A felt wheel, 42 mm across, greases a toothed rack from the side. It hangs on an M12x1 threaded axle below a thick steel or aluminium plate and has to come out upward for replacement, through a round well 54 mm in diameter. The lip of the rack's cover overhangs the wheel, which must therefore back off 10.5 mm from the rack before it can rise. Your part carries the axle and closes the well against dust.

Take the well's centre as datum. In working position the axle stands 5.25 mm from it toward the rack. The plate has two M5 threads, 12 mm deep, 32 mm toward the rack and 22 mm to either side. A nut 18 mm across flats sits on the axle above your part and another below, and both need a flat seat. On one axis a sensor's lock nut, also 18 mm across flats, stands on the plate 37.5 mm from the centre away from the rack and 17 mm to one side.

The felt drags with perhaps 20 N, about 50 mm below the plate's top. Two of the three axes use it, so 80 a year.

One flat plate does both jobs: it is the lid of the well and the bracket of the axle. To change the wheel, take off the grease hose, the upper nut and the two screws, and lift the lid away; wheel and axle then move back 10.5 mm and lift out. The lid can't move back with them on the axis with the sensor, where its edge would meet the lock nut within 3 mm.

Over the well the plate is a 60 mm disc, lapping the 54 mm opening by 3 mm all round. Toward the rack it runs on as a 60 mm wide tongue to 40 mm from the centre, where the two 5.5 mm screw holes lie, well clear of the opening. The tongue's corners have 6 mm radii.

The axle's hole is 12.5 mm and sits 5.25 mm off centre. That offset lets the wheel move back from the rack inside the well before it is lifted.

The load is small: 20 x 50/(47.5 x 6²/6) = 3.5 MPa in 6 mm S355. The plate is laser-cut, tumbled and zinc plated, which keeps the nuts' seats flat and free of thick paint.

CAD program (CadQuery, mm):

```python
"""Felt holder."""

import cadquery as cq

UNMESH = 10.5  # how far a wheel backs off its rack to pass the cover's lip
HOLDER_LENGTH, HOLDER_WIDTH, HOLDER_THICK = 60, 70, 6
HOLDER_BOLTS = 44
HOLDER_BOLTS_AT = -32
SIGNAL_THREAD = 12
CLEAR = {4: 4.5, 5: 5.5, 6: 6.6, 8: 9, 10: 11, 12: 13.5, 16: 17.5}


def make_felt_holder():
    """Covers the felt wheel's well, whose middle is the origin, and carries the wheel's axle"""
    half = HOLDER_LENGTH / 2
    return (
        cq.Workplane("XY")
        .moveTo(-half, 0)
        .threePointArc((0, half), (half, 0))
        .lineTo(half, half - HOLDER_WIDTH)
        .lineTo(-half, half - HOLDER_WIDTH)
        .close()
        .extrude(HOLDER_THICK)
        .edges("|Z")
        .edges("<Y")
        .fillet(6)
        .faces(">Z")
        .workplane(origin=(0, 0, 0))
        .pushPoints([(0, -UNMESH / 2)])
        .hole(SIGNAL_THREAD + 0.5)
        .faces(">Z")
        .workplane(origin=(0, 0, 0))
        .pushPoints([(x, HOLDER_BOLTS_AT) for x in (-HOLDER_BOLTS / 2, HOLDER_BOLTS / 2)])
        .hole(CLEAR[5])
    )


result = make_felt_holder()
```
